A floor-driving warehouse robot needs a cross wall under its deck. It stiffens the chassis, carries the battery charger and ends the travel of the sprung bumper. Sizes are from the centre line (y, to the right) and the floor (z).

- Deck underside at z 262; side skirts' inner faces at y ±317. All are welded steel. Keep 30 mm off the floor.
- Charger, 1.8 kg, on the rear face: M5 threads at y −75 and 115, z 85 and 175.
- Two 16 mm rods with 22 mm springs pass at y ±281.5, z 101. Guide blocks on them, 45 wide and 60 high, stop against the front face, with up to 600 N on one.
- A 20 mm steering spring crosses at z 248.5; its axis swings between y 123 and 133.
- Charger leads pass at y −190, z 190, in a rubber grommet for a 40 mm hole.
- Dry indoor use; 300 a year.

The wall ties deck and skirts together and lets things through, so it is one flat laser-cut plate of 3 mm S235, welded in and powder coated with the chassis. No bends are needed, because three of its edges are held by welds.

It measures 634 × 222 mm and ends at z 40, above the required 30.

The rod holes are 28 mm: 3 mm clear all round the springs, yet small enough that the 45 × 60 guide blocks land on solid plate. They lie 35.5 mm from the skirts, so the 600 N goes into the welds over a short span.

The steering spring gets a notch open to the top edge, from y 96 to 152 and down to z 230. The spring sweeps y 113 to 143, which leaves at least 8 mm to the plate. Being open, the notch needs no thin bridge under the deck.

A 40 mm hole takes the grommet, and four 5.5 mm holes take the charger's screws.

The part in build123d (millimetres):

```python
"""Front bulkhead. It lies on its front face: x runs to the right from the centre line, y upward from the floor and z to the rear."""

from build123d import *

SIDES = (-1, 1)  # left, right
CLEAR = {3: 3.4, 4: 4.5, 5: 5.5, 6: 6.6, 8: 9, 10: 11, 12: 13.5}  # ISO 273 clearance holes
SHEET = 3  # thickness of this plate and of the side skirts
GROMMET_HOLE = 40
DECK_Z, DECK_T = 268, 6
UNDER_Z = DECK_Z - DECK_T
HALF_W = 320
BULKHEAD_Z = 40
SPRING_NOTCH = (124, 56)
BULKHEAD_WAY = (190, 190)
BUMPER_R = 310
BUMPER_T = 6
BUMPER_Z = 32
BUMPER_H = 138
GUIDE_W = 45
BAND_Y = BUMPER_R - BUMPER_T
ROD_Y = BAND_Y - GUIDE_W / 2
ROD_Z = BUMPER_Z + BUMPER_H / 2
SPRING_WAY = 28
CHARGER_AT = (20, 130)
CHARGER_SCREWS = [(y, z) for y in (-95, 95) for z in (-45, 45)]

with BuildPart() as plate:
    with BuildSketch():
        with Locations((0, BULKHEAD_Z)):
            Rectangle(2 * (HALF_W - SHEET), UNDER_Z - BULKHEAD_Z, align=(Align.CENTER, Align.MIN))
        with Locations((SPRING_NOTCH[0], UNDER_Z)):
            RectangleRounded(SPRING_NOTCH[1], 64, 10, mode=Mode.SUBTRACT)  # the steering spring passes here
        with Locations((-BULKHEAD_WAY[0], BULKHEAD_WAY[1])):
            Circle(GROMMET_HOLE / 2, mode=Mode.SUBTRACT)
        with Locations(*[(side * ROD_Y, ROD_Z) for side in SIDES]):
            Circle(SPRING_WAY / 2, mode=Mode.SUBTRACT)  # the bumper's rods and springs pass here
        with Locations(CHARGER_AT), Locations(*CHARGER_SCREWS):
            Circle(CLEAR[5] / 2, mode=Mode.SUBTRACT)
    extrude(amount=SHEET)

result = plate.part
```
